Where the torch cable meets a robot's wire feeder, two half shells close round its live fitting. This is the right half, with the nuts.

Datum: the cable's axis, z from the feeder's face, x up; the halves part on the plane y = 0.
- Fitting: 22 mm across up to z = 56, then 36 mm. A rubber sleeve follows, 36 mm across up to z = 160 and 33.6 mm beyond.
- The shells must hold the sleeve against a 50 N pull.
- A lug's washer reaches z = 23.
- A 10 mm gas stem rises at z = 82; its hexagon begins at x = 34.
- A 3.2 mm control lead runs above the fitting from z = 140 to a port in the left half at z = 72, x = 22.
- Four M3 x 20 screws come from the left at (x, z) = (±17, 44) and (±23, 154), with a head seat 9 mm from the parting plane.
- Spatter; 400 a year.

The shell covers live metal and takes knocks and spatter, so it is glass-filled, flame-retardant nylon. Ribs, nut pockets and a hood in one piece call for moulding.

The barrel is 35 to 45 mm across, with a 3 mm wall, between z = 27 and 165; it starts 4 mm past the lug's washer. Inside, one step stands before the fitting's 36 mm shoulder at z = 56. A 33.4 mm lip at the far end grips the sleeve behind its thicker root. Fitting and sleeve therefore can't pull apart.

A hood on top, up to x = 33, closes the control lead's way and ends 1 mm under the gas stem's hexagon. The 11 mm gas port lies on the parting plane, so each half has half a hole and the mould needs no slide. Draft is 1 to 2°.

Four ears carry 3.7 mm holes. Pockets 5.8 mm across flats and 1.5 mm deep keep the nuts from turning.

The model, in build123d:

```python
"""Feeder shell right."""

import math
from collections import namedtuple
from functools import cache
from build123d import *

Via = namedtuple("Via", "a b")  # in an outline: the point that an arc passes between its neighbours
Grip = namedtuple("Grip", "span radius shoulder bays ears hood hood_half")


def polar(radius, angle, about=(0, 0)):
    return about[0] + radius * math.cos(math.radians(angle)), about[1] + radius * math.sin(math.radians(angle))


def circle_of(diameter, count, first=0, about=(0, 0)):
    return [polar(diameter / 2, first + 360 * k / count, about) for k in range(count)]


O = (0, 0)
DRAFT = 1
CLEAR = {2.5: 2.9, 3: 3.4, 4: 4.5, 5: 5.5, 6: 6.6, 8: 9, 10: 11, 12: 13.5, 16: 18}
LEAD_WAY = 3.6
FEEDER_SHELL = (27, 165)
FEEDER_EARS = ((-23, 154), (23, 154), (-17, 44), (17, 44))
GRIP_D = 36
EAR_HALF = 9
NUT_SEAT = 7.5
GAS_INLET = 82
FEEDER_LEAD_WAY = (22, 72)
FEEDER_GRIP = Grip(FEEDER_SHELL, 22.5, 55, ((30, 52.5), (55, 161.5)), FEEDER_EARS, ((6, 62, 5), (33, 62, 5), (33, 125, 60), (24, 147, 6), (6, 147, 5)), 19)
X, Y, Z = Plane.YZ, Plane.XZ, Plane.XY
CUT, KEEP = Mode.SUBTRACT, Mode.INTERSECT


def normal(view):
    return -view.z_dir if view is Y else view.z_dir


def level(view, h):
    return Plane(view.origin + normal(view) * h, view.x_dir, view.z_dir)


def place(view, at, h, way=1, spin=0):
    """A frame on a view, with its z along the view's axis (way 1) or against it."""
    return Plane(level(view, h).from_local_coords(at), view.x_dir, normal(view) * way).location * Rot(0, 0, spin)


def outline(*corners):
    """A closed sketch through corners (a, b) or (a, b, radius); a Via bends that side into an arc."""
    if sum(p[0] * q[1] - p[1] * q[0] for p, q in zip(corners, corners[1:] + corners)) < 0:
        corners = corners[::-1]
    with BuildSketch() as sketch:
        with BuildLine():
            for before, here, after in zip(corners[-1:] + corners, corners, corners[1:] + corners):
                if isinstance(here, Via):
                    ThreePointArc(before[:2], tuple(here), after[:2])
                elif not isinstance(after, Via):
                    Line(here[:2], after[:2])
        make_face()
        for a, b, radius in (c for c in corners if len(c) == 3):
            fillet(sketch.vertices().sort_by_distance((a, b, 0))[0], radius)
    return sketch.sketch


def disc(diameter, *centres):
    with BuildSketch() as sketch, Locations(*(centres or [O])):
        Circle(diameter / 2)
    return sketch.sketch


def rect(a0, a1, b0, b1, radius=0):
    return outline(*[(a, b, radius)[: 3 if radius else 2] for a, b in ((a0, b0), (a1, b0), (a1, b1), (a0, b1))])


def hexagon(flats, at=O):
    return outline(*circle_of(flats / math.cos(math.pi / 6), 6, 0, at))


def inset(shape, by):
    with BuildSketch() as sketch:
        add(shape)
        offset(amount=-by, kind=Kind.INTERSECTION)
    return sketch.sketch


def prism(view, sketch, start, end, draft=0, edge=0, mode=Mode.ADD):
    """Extrudes a sketch between two levels, with draft, and with the far edge rounded."""
    with BuildPart() as feature:
        extrude(sketch, abs(end - start), dir=(0, 0, 1), taper=draft)
        if edge:
            fillet(feature.edges().group_by(Axis.Z, tol_digits=2)[-1], edge)
    upward = normal(view).dot(view.z_dir) * (end - start) > 0
    add(level(view, start).location * (feature.part if upward else feature.part.mirror(Plane.XY)), mode=mode)


def revolved(view, at, *profile, mode=Mode.ADD):
    """Revolves a profile of (radius, level) about the view's axis through a point."""
    with BuildPart() as feature:
        revolve(Plane.XZ * outline(*profile), Axis.Z)
    add(place(view, at, 0) * feature.part, mode=mode)


def shell_barrel(grip, wall):
    (low, high), r = grip.span, grip.radius - wall
    revolved(Z, O, (0, low), (r - 5, low), (r - 1, low + 7, 4), (r, high - 8, 4), (r - 4, high), (0, high))


@cache
def shell_skin(grip, side):
    with BuildPart() as skin:
        shell_barrel(grip, 0)
        prism(Y, rect(-60, 60, *grip.span), 0, side * 40, DRAFT, mode=KEEP)
        prism(Y, outline(*grip.hood), 0, side * grip.hood_half, 2, 4)
        for at in grip.ears:
            prism(Y, disc(9.5, at), 0, side * EAR_HALF, DRAFT)
            prism(Y, disc(7.8, at), side * 30, side * EAR_HALF, DRAFT, mode=CUT)
            if side > 0:
                prism(Y, Pos(*at) * hexagon(5.8), EAR_HALF, NUT_SEAT, DRAFT, mode=CUT)
    return skin.part


def shell(grip, side, *ports):
    """Half of the grip that four screws close round a torch cable's end; its ribs hold the fitting and the sleeve."""
    low, high = grip.span
    with BuildPart() as bays:
        for bay in grip.bays:
            prism(Y, rect(-60, 60, *bay), 0, side * 40, DRAFT)
    with BuildPart() as room:
        shell_barrel(grip, 3)
        add(bays.part, mode=KEEP)
        prism(Y, inset(outline(*grip.hood), 2.8), 0, side * (grip.hood_half - 2.8), 2, 1.2)
        for at in grip.ears:
            prism(Y, disc(12, at), side * 30, 0, DRAFT, mode=CUT)
        revolved(Z, O, (0, low), (11.2, low), (11.2, grip.shoulder + 0.5), (GRIP_D / 2 + 0.2, grip.shoulder + 1), (GRIP_D / 2 + 0.2, high - 5), (16.7, high - 4.5), (16.7, high), (0, high))
    with BuildPart() as piece:
        add(shell_skin(grip, side))
        add(room.part, mode=CUT)
        prism(Y, disc(CLEAR[3] + 0.3, *grip.ears), 0, side * EAR_HALF, DRAFT, mode=CUT)
        for port in ports:
            prism(*port, mode=CUT)
    return piece.part


side = 1

ports = [(X, disc(11, (0, GAS_INLET)), 20, 40), (Y, disc(LEAD_WAY + 2, FEEDER_LEAD_WAY), -10, -22, DRAFT)]

result = shell(FEEDER_GRIP, side, *ports[: 2 if side < 0 else 1])
```
